The customer's grippers bolt to this part at the end of a robot arm. It turns with the last axis.

Tool side:
- ISO 9409-1-50-4-M6: 31.5 mm H7 pilot, four M6 on a 50 mm circle, a 6 mm dowel hole on the same circle.
- Eight M6 on a 190 mm circle for suction arms.
- The face must be flat, with nothing standing out.

Arm side:
- An aluminium hub, 80 mm across, with a spigot 31.46 mm across and 2 mm high.
- The hub has eight M5 threads on a 65 mm circle and a 6 mm dowel, 22 mm off the axis at an angle midway between two threads, standing out 7 mm.
- A 6 mm setting pin passes at radius 76, 145° anticlockwise from the hub's dowel, seen from the arm.

Load: 98 N m of torque, and up to 3.6 kN along the axis for an instant in an overrun. It adds to the mass the arm swings. Yearly quantity: 300.

The outer screw circle and low mass pull against each other. A disc 220 mm across gives the M6 holes at 190 mm enough edge, and 8 mm of 6061-T6 is thick enough. If 3.6 kN comes through the suction arms, it bends the disc at the hub's edge with 3.6 kN × 55 mm = 198 N m round 251 mm of circumference, roughly 74 MPa.

One through bore of 31.5 mm serves both sides. The hub's spigot fills 2 mm of it, and the tool has the other 6. The bore centres the disc, so the hub's dowel gets a loose 6.3 mm hole and only sets the angle.

The eight M5 heads are sunk 5.4 mm, below the tool face, with 2.6 mm of metal left under them.

Blanks are laser-cut from plate. Pilot, counterbores and rim chamfers are then milled, and the disc is anodised.

The model, in CadQuery:

```python
"""Tool disc."""

import math
import cadquery as cq


def polar(r, angle, centre=(0, 0)):
    return (centre[0] + r * math.cos(math.radians(angle)), centre[1] + r * math.sin(math.radians(angle)))


def bolt_circle(d, count, start=0, centre=(0, 0)):
    return [polar(d / 2, start + 360 * k / count, centre) for k in range(count)]


CLEAR = {3: 3.4, 4: 4.5, 5: 5.5, 6: 6.6, 8: 9, 10: 11, 14: 15.5}
SINK = {5: 9.5, 6: 11, 8: 14}  # counterbores
LEAD_IN = 0.5
DOWEL_D = 6
DOWEL_LOOSE = DOWEL_D + 0.3
ZERO_D = 6
EDGE_BREAK = 0.5  # cut edges that a hand meets are chamfered on the mill or brushed round, and small pieces are tumbled
DISC_D = 220
DISC_T = 8
DISC_SCREWS = bolt_circle(65, 8, 22.5)
DISC_DOWEL = (-22, 0)
DISC_SINK = 5.4  # DIN 974: the screws' heads lie under the tool face
J4_ZERO = polar(76, -35)
TOOL_PILOT, TOOL_HOLES, TOOL_DOWEL = 31.5, bolt_circle(50, 4, 45), (25, 0)  # ISO 9409-1-50-4-M6
SUCTION_HOLES = bolt_circle(190, 8, 22.5)

plate = (
    cq.Workplane("XY")
    .circle(DISC_D / 2)
    .extrude(DISC_T)
    .edges("%CIRCLE")
    .chamfer(EDGE_BREAK)
    .faces("<Z")
    .workplane(origin=(0, 0, 0))
    .hole(TOOL_PILOT)
    .faces("<Z")
    .edges(cq.selectors.RadiusNthSelector(0))
    .chamfer(LEAD_IN)
    .faces("<Z")
    .workplane(origin=(0, 0, 0))
    .pushPoints(DISC_SCREWS)
    .cboreHole(CLEAR[5], SINK[5], DISC_SINK)
)

plate = plate.faces(">Z").workplane(origin=(0, 0, 0))
for spots, d in (([*TOOL_HOLES, *SUCTION_HOLES, TOOL_DOWEL], 6), ([DISC_DOWEL], DOWEL_LOOSE), ([J4_ZERO], ZERO_D)):
    plate = plate.pushPoints(spots).hole(d)

result = plate
```
